Power goes from the rear to the front wheel of a toy car through a row of equal gears. This one stands between two others and passes the motion on at 1:1.

Measured from the cover's inner face:
- It turns on a plastic post, 5.66 mm thick at the root and 5.54 mm at the tip. The opposite wall is at 5.8 mm.
- Both neighbours are nylon: 34 teeth, module 1, 20° pressure angle, profile shift -0.3, each at 34 mm, with teeth from 0.4 to 5.4 mm.
- The housing leaves a channel 37.5 mm wide.
- The wheels' clutches slip at about 0.6 N m, so that torque may pass through it, in either direction.
- 550 rpm, greased at assembly only.
- Both end faces may rub on the housing, so nothing may stand proud there.

400,000 a year.

Acetal is the natural partner for two nylon neighbours: it wears little against them and runs well on a greased post. Moulding gives finished teeth.

The neighbours' shift of -0.3 has to be balanced at the 34 mm centres, so this gear takes +0.3. Its tips are then 36.6 mm across, inside the 37.5 mm channel. At 0.6 N m a tooth carries 0.6 / 0.017 = 35 N. Over 5 mm of face that is about 19 MPa (35 / (5 x 1 x 0.37)).

The 5.8 mm bore leaves 0.14 to 0.26 mm of play along the tapered post. The hub is 8.6 mm across and 5.4 mm long. It stands 0.2 mm proud of the teeth at each end, so only the hub rubs, with 0.2 mm of play to each wall.

Between hub and rim the gear is cored out to a 1.5 mm web. The gate sits in a dimple 0.6 mm below the hub's end, so its stub cannot scrape the cover.

The part in CadQuery (millimetres):

```python
"""Idler. z runs toward the cover, whose inner face lies at z = 51.1."""

import math
import cadquery as cq

RUN_PLAY = 0.2
STAGES = [(0.5, 10, 30, 0.3), (0.6, 12, 36, 0.3), (1, 12, 34, 0.3)]  # module, pinion's teeth, wheel's teeth, profile shift
STAGE_Z = [(38.1, 41.1), (41.4, 45.3), (45.7, 50.7)]  # faces of each wheel
BACKLASH, PRESSURE_ANGLE, WEB = 0.1, 20, 1.5  # the backlash in modules, on each gear
END_PLAY = 0.2
POST_D, IDLER_HUB = 5.6, 8.6
DIMPLE_D, DIMPLE_Z = 2, 50.3  # and its floor, on which the gate of each of the train's gears lies
TRAIN_FLOOR = 45.3
COVER_IN = 51.1


def polar(radius, angle):
    return radius * math.cos(math.radians(angle)), radius * math.sin(math.radians(angle))


def lean(height, draft):
    return abs(height) * math.tan(math.radians(draft))


def teeth(plane, module, count, shift):
    """An involute spur gear's outline, with a tooth on +x."""
    pitch, angle = module * count / 2, math.radians(PRESSURE_ANGLE)
    base, tip, root = pitch * math.cos(angle), pitch + module * (1 + shift), pitch - module * (1.25 - shift)

    def half_angle(radius):
        roll = math.acos(min(base / radius, 1))
        return math.degrees((math.pi / 2 + 2 * shift * math.tan(angle)) / count - BACKLASH * module / (2 * pitch) + math.tan(angle) - angle - math.tan(roll) + roll)

    start, step = max(base, root + 0.3 * module), 360 / count
    radii = [start, (2 * start + tip) / 3, (start + 2 * tip) / 3, tip]
    foot = half_angle(start) + math.degrees(0.15 * module / root)
    sketch = plane.moveTo(*polar(root, -foot))
    for middle in (k * step for k in range(count)):
        rising = [polar(radius, middle - half_angle(radius)) for radius in radii]
        falling = [polar(radius, middle + half_angle(radius)) for radius in reversed(radii)]
        sketch = (
            sketch.lineTo(*rising[0])
            .spline(rising[1:], includeCurrent=True)
            .threePointArc(polar(tip, middle), falling[0])
            .spline(falling[1:], includeCurrent=True)
            .lineTo(*polar(root, middle + foot))
            .threePointArc(polar(root, middle + step / 2), polar(root, middle + step - foot))
        )
    return sketch.close()


def tip_radius(module, count, shift):
    return module * (count / 2 + 1 + shift)


def wheel_of(stage):
    module, _, many, shift = STAGES[stage]
    return module, many, -shift


def pinion_of(stage):
    module, few, _, shift = STAGES[stage]
    return module, few, shift


def web_recess(stage, hub, face, floor):
    """Cores a gear wheel out between its hub and its rim."""
    rim = tip_radius(*wheel_of(stage)) - 2.25 * STAGES[stage][0] - 1.6
    return (
        cq.Workplane("XZ")
        .polyline([(hub / 2, face), (hub / 2 + 0.1, floor), (rim - 0.1, floor), (rim, face)])
        .close()
        .revolve(360, (0, 0), (0, 1))
    )


WEB_Z = STAGE_Z[2][1] - WEB  # the inboard face of the webs of the train's gears


def gate_dimple(bore):
    """Sinks the gate's vestige below the hub's end, which runs on the cover."""
    depth = COVER_IN - END_PLAY - DIMPLE_Z
    return cq.Workplane(
        obj=cq.Solid.makeCone(
            DIMPLE_D / 2,
            DIMPLE_D / 2 + lean(depth, 10),
            depth,
            cq.Vector(bore / 2 + DIMPLE_D, 0, DIMPLE_Z),
            cq.Vector(0, 0, 1),
        )
    )


shift = pinion_of(2)[2]

(low, high), (module, count, _) = STAGE_Z[2], wheel_of(2)
hub = (
    cq.Workplane("XY", origin=(0, 0, TRAIN_FLOOR + END_PLAY))
    .circle(IDLER_HUB / 2)
    .extrude(COVER_IN - TRAIN_FLOOR - 2 * END_PLAY)
)
bore = (
    cq.Workplane("XY", origin=(0, 0, TRAIN_FLOOR))
    .circle((POST_D + RUN_PLAY) / 2)
    .extrude(COVER_IN - TRAIN_FLOOR)
)
gear = (
    teeth(cq.Workplane("XY", origin=(0, 0, low)), module, count, shift)
    .extrude(high - low)
    .union(hub)
    .cut(web_recess(2, IDLER_HUB + 0.4, low, WEB_Z))
    .cut(bore)
    .cut(gate_dimple(POST_D))
)

result = gear
```
